We need the piece that carries the jaw guides across the front of a handheld gripper. Datum: the rails' seat, mid-width and mid-height; y runs across, z up.

Two size 7 rails, 70 mm long, lie at z = 10.5, and two size 5 rails, 77 mm long, at z = -12. All are centred at y = ±39, with M2 holes at y = ±9, 24, 39, 54 and 69. Behind, the body offers M2 threads in line with the four outermost holes (y = ±69). A gear frame's post stands on the centreline with M3 threads at z = -6 and 3.

Each jaw has a tab 3 mm thick, centred on z = 0, that reaches back past the rails and sweeps from y = 9 to 65 on its side. A hard squeeze puts up to 6.2 N m on a jaw's guides. The body leaves 152 x 30 mm. Indoor use, 250 a year.

The rails must lie flat and parallel, or the carriages bind, so I mill both seats in one set-up from 6061 aluminium. A band between the rows stands 0.5 mm proud. Its edges at z = 7 and -9.5 are stops: the fitter pushes each rail against one and tightens, with nothing to measure.

The plate is 151.4 x 29.4 mm, which leaves 0.3 mm all round. It is 4 mm thick at the middle and ends, where it meets post and body, and 3 mm between, where the steel rails stiffen it. The band's middle is milled out on each side, down to a web of 1.2 mm where the plate is thin, to save mass.

Two slots 5 mm high, from y = 6 to 69, pass the tabs with 1 mm above and below. The M2 holes are tapped, except the outer four, whose screws go on into the body. The post's M3 screws are countersunk, so nothing stands in the jaws' way. Black anodising finishes it.

CAD program (CadQuery, mm):

```python
"""Rail plate. Origin on the rails' seat, in the middle of the guide."""

import cadquery as cq

WALL = 2
GAP = 0.3  # between the plate and the body, all round
SIDES = (-1, 1)
CLEAR = {2: 2.4, 2.5: 2.9, 3: 3.4, 4: 4.5}
SUNK_HEAD = {2: 4.48, 2.5: 5.6, 3: 6.72}
MGN5 = dict(rail_w=5)
MGN7 = dict(rail_w=7, pitch=15)
BODY_H = 34
BODY_HALF = 78
UPPER_Z = 10.5
LOWER_Z = -12
JAW_RAIL_Y = 39
JAW_RAIL_HOLES = [k * MGN7["pitch"] for k in range(-2, 3)]  # from a rail's middle
PLATE_T, PLATE_H, PLATE_HALF = 4, BODY_H - 2 * (WALL + GAP), BODY_HALF - WALL - GAP
PLATE_BAND, PLATE_STEP = (LOWER_Z + MGN5["rail_w"] / 2, UPPER_Z - MGN7["rail_w"] / 2), 0.5  # the rails butt against this band
PLATE_SLOT, PLATE_SLOT_Y, PLATE_WEB = 5, (6, 69), 1.2  # the jaws' tabs run in these slots
PLATE_THIN, PLATE_THIN_Y = 3, (14, 65)  # thinner where the rails stiffen it
PLATE_RELIEF, PLATE_RELIEF_Y, PLATE_RELIEF_R = 14, (5, 73.5), 3.5  # along the band's middle
RAIL_HOLES = [(s * (JAW_RAIL_Y + y), z) for z in (UPPER_Z, LOWER_Z) for s in SIDES for y in JAW_RAIL_HOLES]
CORNER_HOLES = [h for h in RAIL_HOLES if abs(h[0]) > JAW_RAIL_Y + MGN7["pitch"]]  # these screws go on into the body
PLATE_TAPS = [h for h in RAIL_HOLES if h not in CORNER_HOLES]
POST_SCREWS = (-6, 3)  # heights from the guide's middle

band_z = sum(PLATE_BAND) / 2

band = (
    cq.Workplane("YZ", origin=(0, 0, band_z))
    .rect(2 * PLATE_HALF, PLATE_BAND[1] - PLATE_BAND[0])
    .extrude(-PLATE_STEP)
)
thin = (
    cq.Workplane("YZ", origin=(PLATE_THIN, 0, 0))
    .rarray(sum(PLATE_THIN_Y), 1, 2, 1)
    .rect(PLATE_THIN_Y[1] - PLATE_THIN_Y[0], 2 * PLATE_H)
    .extrude(PLATE_T - PLATE_THIN)
)
relief = (
    cq.Workplane("YZ", origin=(PLATE_THIN - PLATE_WEB, 0, band_z))
    .rarray(sum(PLATE_RELIEF_Y), 1, 2, 1)
    .rect(PLATE_RELIEF_Y[1] - PLATE_RELIEF_Y[0], PLATE_RELIEF)
    .extrude(-PLATE_T)
    .edges("|X")
    .fillet(PLATE_RELIEF_R)
)
slots = (
    cq.Workplane("YZ")
    .rarray(sum(PLATE_SLOT_Y), 1, 2, 1)
    .slot2D(PLATE_SLOT_Y[1] - PLATE_SLOT_Y[0], PLATE_SLOT)
    .extrude(PLATE_T)
)
taps = cq.Workplane("YZ").pushPoints(PLATE_TAPS).circle(1).extrude(PLATE_T)
corners = cq.Workplane("YZ").pushPoints(CORNER_HOLES).circle(CLEAR[2] / 2).extrude(PLATE_T)

plate = (
    cq.Workplane("YZ")
    .rect(2 * PLATE_HALF, PLATE_H)
    .extrude(PLATE_T)
    .union(band)
    .cut(thin)
    .cut(relief)
    .cut(slots)
    .cut(taps)
    .cut(corners)
    .copyWorkplane(cq.Workplane("ZY", origin=(-PLATE_STEP, 0, 0)))
    .pushPoints([(z, 0) for z in POST_SCREWS])
    .cskHole(CLEAR[3], SUNK_HEAD[3] + 2 * PLATE_STEP, 90)
)

result = plate
```
